Behind the work bay of a laser cutter lies a glass laser tube of 1.1 kg. This part carries it and walls it off. Datum: case's left face, front face, bench (mm).

- Case inside: x 1.5 to 1,028.5, rear wall y 668.5, top z 248.5. The fixed top ends at y 585, the fixed rear wall at z 150.
- Tube axis: y 624, z 175. Its holders stand on M4 posts at x 300 and 800, y 590 and 658, lowered in from above.
- First mirror at x 88, y 624; its mount, M4 at (60.4, 637.4) and (74.6, 651.6), needs a seat at z 135.1. The beam leaves forward at x 88, z 175.
- A removable cover rests on the front edge of the tube bay (underside z 248.5) and takes M4 screws from behind at z 160, x 80, 370, 660, 950.
- Hoses and leads pass down through 25 mm grommets at y 587, x 735, 825, 905, 1,005, and at (1,005, 622); leaks at the right must drain to the right of x 966, where a splash wall under the floor shields the power supplies and mains wires.
- Yearly need: 1,200.

A single folded sheet can be floor, front wall and cover seat together, so I use 1.52 mm DC01 steel with three bends, welded into the case and powder coated. The floor's top is at z 135.1, as the mirror mount asks. The front wall rises 113 mm from it and stiffens the long floor while it closes off the work bay, apart from a 20 mm hole for the beam.

At the top, a flange turns back to y 592. It laps under the fixed top and leaves 7 mm showing, on which the cover rests. Two 24 mm notches in that lip let the front posts come down at y 590. At the rear, a flange stands up to z 169, 19 mm above the fixed wall, and takes pressed-in nuts for the cover's screws.

The posts also screw into pressed-in nuts, as the sheet is too thin to tap. A 10 mm hole near the right end drains leaks.

The model, in OpenSCAD:

```openscad
// Tube shelf.

$fn = 96;

W = 1030;
D = 670;
H = 250;
T = 1.52;
COVER_Y = 585;
BLOCK = 15.875;
PLATFORM_Z = 151;
SPACER_HOLES = 20;
RAY_Z = 175;
RAY_X = 88;
TUBE_Y = 624;
HOLDERS_X = [300, 800];
HOLDER_T = 12;
HOLDER_HOLES = 68;
SHELF_Y = 565;
SHELF_Z = PLATFORM_Z - BLOCK;
MOUNT_FOOT = -29;
MIRROR_1 = [RAY_X, TUBE_Y, SHELF_Z - T];

COVER_HOLES = [for (x = [80, 370, 660, 950]) [x, 160]];
HOLDER_POSTS = [for (x = HOLDERS_X, s = [-1, 1]) [x, TUBE_Y + s * HOLDER_HOLES / 2]];
PORT_D = 25;
SHELF_PORTS = [[735, 587], [825, 587], [905, 587], [1005, 587], [1005, 622]];
MOUNT_HOLES = [for (s = [-1, 1]) [MOUNT_FOOT, s * SPACER_HOLES / 2]];

eps = 0.01;

// Points of a quarter turn from angle a, dir 1 for counterclockwise
function bend(c, r, a, dir) =
    let (n = $fn / 4)
    [for (i = [0 : n]) c + r * [cos(a + dir * 90 * i / n), sin(a + dir * 90 * i / n)]];

// The section of the bent sheet; inner radii are one thickness
module section() {
    top = [SHELF_Y + 2 * T, H - 3 * T];
    back = [SHELF_Y + 2 * T, SHELF_Z + T];
    front = [D - 3 * T, SHELF_Z + T];

    polygon(concat(
        [[COVER_Y + 7, H - T]],
        bend(top, 2 * T, 90, 1),
        bend(back, 2 * T, 180, 1),
        bend(front, 2 * T, 270, 1),
        [[D - T, 169], [D - 2 * T, 169]],
        bend(front, T, 360, -1),
        bend(back, T, 270, -1),
        bend(top, T, 180, -1),
        [[COVER_Y + 7, H - 2 * T]]
    ));
}

// Drills through one sheet thickness, upwards from z = 0
module holes(points, d) {
    for (p = points)
        translate([p[0], p[1], -eps])
            cylinder(d = d, h = T + 2 * eps);
}

module shelf() {
    difference() {
        translate([T, 0, 0])
            rotate([90, 0, 90])
                linear_extrude(W - 2 * T)
                    section();

        // Notches for the tube holders
        for (x = HOLDERS_X)
            translate([x - HOLDER_T, COVER_Y, H - 2 * T - eps])
                cube([2 * HOLDER_T, D - COVER_Y, 2 * T + eps]);

        // Holes in the upright walls
        translate([0, SHELF_Y + T, 0])
            rotate([90, 0, 0])
                holes([[RAY_X, RAY_Z]], 20);
        translate([0, D - T, 0])
            rotate([90, 0, 0])
                holes(COVER_HOLES, 5.4);

        // Holes in the floor
        translate([0, 0, SHELF_Z - T]) {
            holes(HOLDER_POSTS, 5.4);
            holes(SHELF_PORTS, PORT_D);
            holes([[980, 645]], 10); // drains to the right of the splash wall at x 966
        }
        translate(MIRROR_1)
            rotate([0, 0, -45])
                holes(MOUNT_HOLES, 5.4);
    }
}

shelf();
```
